The carrying strap of a window cleaning robot needs a load-bearing core between its two layers of webbing. The webbing is 28 mm wide, with a seam along each side 12.5 mm from the middle line; the needle must miss the core.

The strap hangs on four upright steel sleeves, 7 mm across: two in front and two at the rear, 147 mm apart lengthwise, each pair at ±6 mm from the middle line. At rest it lies nearly flat, about 3 mm off the housing. When pulled, its rear end slides 8 mm toward the front and the middle comes up to 21 mm for the fingers. Let go, it should settle back by itself.

Worst case: the robot is pulled off the glass against its suction with 130 N at the strap's middle. At the slope of the raised strap, about 16°, this is 236 N along it. Wet hands and rain. 50,000 a year.

The strap has to bend, spring back and carry 236 N, which suits a thin strip of 301 stainless in a spring temper of at least 1,700 MPa tensile strength. It is blanked and pierced in one die, then run through bending rolls that take it past its yield, to a radius of about 20 mm, set by trial so that an arch of 3 mm stays. They bend the middle 54 mm one way and the next 27 mm on each side the other way, and leave the ends flat. So its rest shape is the flat arch it should return to. A former with the arch's own radius of 244 mm would stress the strip to only 160 MPa, and it would spring back flat.

The seams leave 25 mm between them. I take 23, so each needle line passes 1 mm outside the steel. Thickness is 0.4: bending stress grows with it, and I already estimate 800 MPa with the strap fully pulled out and up to 1,200 at 130 N, still to be tested. Common full-hard 301 yields from about 965 MPa and could stay bent after such a pull; the spring temper yields at about 1,400.

The front end has two 7.2 mm holes. The rear has two slots, 7.2 wide and 15.2 long, which give the 8 mm of slide. Across the holes 8.6 mm of width remains, 3.4 mm², so the pull adds 69 MPa there. Behind each hole or slot stand 2.9 mm of steel. With 118 N on each sleeve, the two shear planes see about 51 MPa.

The model, in build123d:

```python
"""Strap core."""

from math import asin, cos, degrees, radians, sin, tan
from build123d import *

DRAFT = 1
RIB_DRAFT = 0.5
PLAY = 0.2
STRAP_ARCH = 3
ARCH_Y = 14
ARCH_HALF = 54
STRAP_CORE_W, STRAP_CORE_T = 23, 0.4  # a steel strip between two layers of webbing carries the load
STRAP_POST_X, STRAP_POST_Y, STRAP_TAIL = 6, (-59, 88), 6.5
FERRULE_D = 7
STRAP_SLIDE = 8  # the rear end slides out so far, and the strap rises 18 for the fingers
UP = (Align.CENTER, Align.CENTER, Align.MIN)
STRAP_ENDS = (STRAP_POST_Y[0] - STRAP_TAIL, STRAP_POST_Y[1] + STRAP_SLIDE + STRAP_TAIL)
STRAP_POSTS = [(s * STRAP_POST_X, y) for y in STRAP_POST_Y for s in (-1, 1)]


def boss(spots, root, tip, d, draft=RIB_DRAFT, mode=Mode.ADD):
    """Round posts from root to tip, d across at the tip."""
    high = abs(tip - root)
    radii = (d / 2 + high * tan(radians(draft)), d / 2)
    with Locations(*[(x, y, min(root, tip)) for x, y in spots]):
        if draft:
            Cone(*(radii if tip > root else radii[::-1]), high, align=UP, mode=mode)
        else:
            Cylinder(d / 2, high, align=UP, mode=mode)


def bore(spots, mouth, floor, d, draft=0):
    """Cored holes from mouth to floor, d across at the floor."""
    boss(spots, mouth, floor, d, draft, Mode.SUBTRACT)


def drafted(outline, root, tip, draft=DRAFT, mode=Mode.ADD):
    """The outline, which lies at z = 0, drawn from root to tip, narrowing by the draft."""
    faces = [(f if (f.normal_at().Z > 0) == (tip > root) else -f).moved(Location((0, 0, root))) for f in outline.faces()]
    return extrude(faces, abs(tip - root), taper=draft, mode=mode)


def oblong(wide, long, radius=0, at=((0, 0),), turn=0):
    """Rectangles about the given middles."""
    with BuildSketch() as outline:
        with Locations(*at):
            RectangleRounded(wide, long, radius, rotation=turn) if radius else Rectangle(wide, long, rotation=turn)
    return outline.sketch


ARCH_R = (ARCH_HALF**2 + STRAP_ARCH**2) / (4 * STRAP_ARCH)
ARCH_ANGLE = degrees(asin(ARCH_HALF / (2 * ARCH_R)))


def arched_strip(wide, low, high):
    """A strip that follows the strap's arch, between two heights over its underside."""
    with BuildSketch(Plane.YZ) as side:
        with BuildLine():
            for z in (low, high):
                slip = (z - (low + high) / 2) * sin(radians(ARCH_ANGLE))
                knees = [(ARCH_Y + s * (ARCH_HALF / 2 + slip), (low + high + STRAP_ARCH) / 2 + (z - (low + high) / 2) * cos(radians(ARCH_ANGLE))) for s in (-1, 1)]
                ThreePointArc(knees[0], (ARCH_Y, STRAP_ARCH + z), knees[1])
                for s, knee, end in zip((-1, 1), knees, STRAP_ENDS):
                    TangentArc((ARCH_Y + s * ARCH_HALF, z), knee, tangent=(-s, 0))
                    Line((ARCH_Y + s * ARCH_HALF, z), (end, z))
            for end in STRAP_ENDS:
                Line((end, low), (end, high))
        make_face()
    extrude(side.sketch, wide / 2, both=True)


wide = STRAP_CORE_W
thick = STRAP_CORE_T

hole = FERRULE_D + PLAY
with BuildPart() as layer:
    arched_strip(wide, 0, thick)
    bore(STRAP_POSTS[:2], 0, thick, hole)
    drafted(oblong(hole, hole + STRAP_SLIDE, hole / 2 - 0.5, [(x, y + STRAP_SLIDE / 2) for x, y in STRAP_POSTS[2:]]), 0, thick, 0, Mode.SUBTRACT)

result = layer.part
```
